The meat cylinder of a stuffer hangs between two uprights, tips back for filling and lifts off upward for washing. One of these on each side forms the hinge. Datum: the hinge pin's axis.

- Cylinder: stainless 304, 2 mm wall, 144 mm outside. Its side is 11 mm from the upright's face.
- Hinge pin: a round head 16 mm across that stands 10 mm in from the upright.
- On the left, a second such head sits 32.8 mm behind and 24.7 mm below the hinge. The cylinder must come to rest on it after tipping 80 degrees.
- Piston thrust presses the cylinder down on the hinge pins: 2.8 kN each in stiff meat, 4.3 kN if the outlet is blocked. The pins sit in thin sheet, so the load should reach them close to the upright.
- It is washed with the cylinder, and handled with bare hands.
- 8,000 a year; one shape for both sides saves mix-ups.

Lifting off upward and bearing down on a pin ask for the same thing: a slot open at the bottom. It is 16.4 mm wide for the 16 mm head, widens to 21.2 mm at the mouth to find the pin, and ends in a round seat.

The bracket is a channel of 2 mm 304, 44 mm wide, with its legs welded to the cylinder. Its back stands 10 mm off the cylinder's side, 1 mm from the upright, so the pin is loaded close to its root. The legs are 12.8 mm deep and meet the round wall along their inner edges, which leaves a groove for the weld. At 4.3 kN the seat bears 4,300 / (16 × 2) = 134 MPa.

Above the pin it reaches 34 mm. When tipped, the rear leg meets the stop 28 mm up, with 6 mm to spare. Below the pin 16 mm are enough to guide.

It is symmetrical front to back, so turning it round gives the other side.

The model, in CadQuery:

```python
"""Lower bracket."""

from math import sqrt
import cadquery as cq

BORE = 140
WALL = 2
BRACKET_T, BRACKET_R, BRACKET_X, BRACKET_W = 2, 2, 82, 44
PIN_R, SLOT_W, THROAT = 8, 16.4, 22
LOWER_ABOVE = 34
LOWER_BELOW = 16


def channel(width, depth, thickness, radius, low, high):
    """A U of sheet: the back's outer face on x = 0, the legs toward +x."""
    outer = (
        cq.Workplane("XY", origin=(0, 0, low))
        .box(depth, width, high - low, centered=(False, True, False))
        .edges("|Z and <X")
        .fillet(radius + thickness)
    )
    inner = (
        cq.Workplane("XY", origin=(thickness, 0, low))
        .box(depth - thickness, width - 2 * thickness, high - low, centered=(False, True, False))
        .edges("|Z and <X")
        .fillet(radius)
    )
    return outer.cut(inner)


BRACKET_LEG = BRACKET_X - sqrt((BORE / 2 + WALL) ** 2 - (BRACKET_W / 2 - BRACKET_T) ** 2)


def lower_slot():
    """Open downward: the hinge, which carries the piston's thrust. The pin's axis is at (0, 0)."""
    half = [(THROAT / 2, -LOWER_BELOW - 1), (SLOT_W / 2, -10), (SLOT_W / 2, PIN_R)]
    return (
        cq.Workplane("YZ")
        .polyline(half + [(-y, z) for y, z in half[::-1]])
        .close()
        .extrude(BRACKET_LEG)
        .edges("|X")
        .edges(">>Z[1]")
        .fillet(3)
        .edges("|X")
        .edges(">Z")
        .fillet(PIN_R)
    )


low = -LOWER_BELOW
high = LOWER_ABOVE
slot = lower_slot()

result = channel(BRACKET_W, BRACKET_LEG, BRACKET_T, BRACKET_R, low, high).cut(slot)
```
